Closing a loaded cabinet shelf brings about 1.5 J to the tail of each slide, and something there must soften it and then hold the shelf shut with roughly 20 N. Measured from the fixed rail's tail end and its web's inner face, a steel tab at the tail is 24 mm wide, 1.2 mm thick and 6.8 mm high, and raceways of 1.8 mm radius run 13 mm from mid-height, 6.4 mm up. Shut, the shelf's rail ends 12 mm ahead of the tail in two stiff steel prongs, 7.2 mm apart at 8.9 mm up and wider ahead of their tips; the middle rail ends there too, its back 1.4 to 2.9 mm up, and should land softly and later. It is dry, and 20,000 are needed a year.

One polyurethane moulding can both soften the blow and snap into the prongs.

The prongs land on a block 10 mm long and 16 mm wide, with its face 12 mm ahead of the tail. A core of 4 by 10 mm leaves walls of 3 mm, which mould evenly.

A hollow lobe, 9.6 mm wide with a 5.8 mm bore, stands ahead of the block. The prongs squeeze over it and close behind, where they are wider and leave it almost free, so it doesn't take a set. The holding force needs a test.

The base slips over the steel tab through a slot 0.3 mm too small each way, and its round wings press into the raceways. Its face stands 7 mm behind the block's, so the block gives first. A flap 1.2 mm thick meets the middle rail's back softly.

The part in CadQuery (millimetres):

```python
"""Bumper. The inner rail's prongs snap over its hollow lobe and land on its block. Shut, the lobe stands almost unsqueezed between them, ahead of their tips"""

from math import radians, sin
import cadquery as cq

HEAD_H = 0.9
STRIP = 1.2
MIDDLE_T, MIDDLE_R = 1.5, 1.2  # right out, the middle rail alone bears the load and a push from the side
MIDDLE_CORNER = MIDDLE_T + MIDDLE_R
OUTER_H = 32
BALL_D = 3.5  # picked within 0.03 to suit each run of rails; one size here
RACE_R, WRAP = 1.8, 30  # a raceway holds its ball WRAP degrees to each side
MIDDLE_BACK = STRIP + HEAD_H + 0.5  # passes over the screw heads
TO_MIDDLE = MIDDLE_CORNER + RACE_R
SIN = sin(radians(WRAP))
OUTER_ROW_Y, OUTER_ROW_Z = OUTER_H / 2 - STRIP - BALL_D / 2, MIDDLE_BACK + MIDDLE_CORNER + TO_MIDDLE * SIN
OUTER_L, MIDDLE_L = 600, 588
OUTER_TAB = (24, 8)
WING_Z, GRIP = OUTER_ROW_Z - STRIP, 0.3
BASE_L, BASE_X, BASE_W = 8, 1, 2 * (OUTER_ROW_Y + GRIP)  # its face stands back from the middle rail by the block's stroke
BUMPER_X = OUTER_L - MIDDLE_L
BLOCK_L, BLOCK_W, BLOCK_H, BLOCK_Z = 10, 16, 7.5, 4
CORE_L, CORE_W, FLAP_W, FLAP_T, FLAP_H = 4, 10, 8, 1.2, 3
LOBE_X, LOBE_D, LOBE_BORE, LOBE_T = BUMPER_X + 3.5, 9.6, 5.8, 4.5

block_x = BUMPER_X - BLOCK_L / 2
base = (
    cq.Workplane("XY")
    .center(BASE_X, 0)
    .rect(BASE_L, BASE_W)
    .center(STRIP / 2 - BASE_X, 0)  # tight over the outer rail's tab
    .rect(STRIP - GRIP, OUTER_TAB[0] - GRIP)
    .extrude(WING_Z + RACE_R)
)
wings = (  # wings, tight in the raceways
    cq.Workplane("ZY", origin=(BASE_X + BASE_L / 2, 0, WING_Z))
    .rarray(1, BASE_W, 1, 2)
    .circle(RACE_R)
    .extrude(BASE_L)
)
block = cq.Workplane("XY", origin=(block_x, 0, BLOCK_Z + BLOCK_H / 2)).box(BLOCK_L, BLOCK_W, BLOCK_H)
core = (  # a core that keeps the walls thin
    cq.Workplane("XY", origin=(block_x, 0, 0)).box(CORE_L, CORE_W, 2 * (BLOCK_Z + BLOCK_H))
)
flap = (  # a soft flap for the middle rail to land on
    cq.Workplane("XY", origin=(BUMPER_X - FLAP_T / 2, 0, BLOCK_Z - FLAP_H / 2)).box(FLAP_T, FLAP_W, FLAP_H)
)
lobe = (
    cq.Workplane("XY", origin=(LOBE_X, 0, WING_Z))
    .circle(LOBE_D / 2)
    .circle(LOBE_BORE / 2)
    .extrude(LOBE_T)
)

result = base.union(wings).union(block).cut(core).union(flap).union(lobe)
```
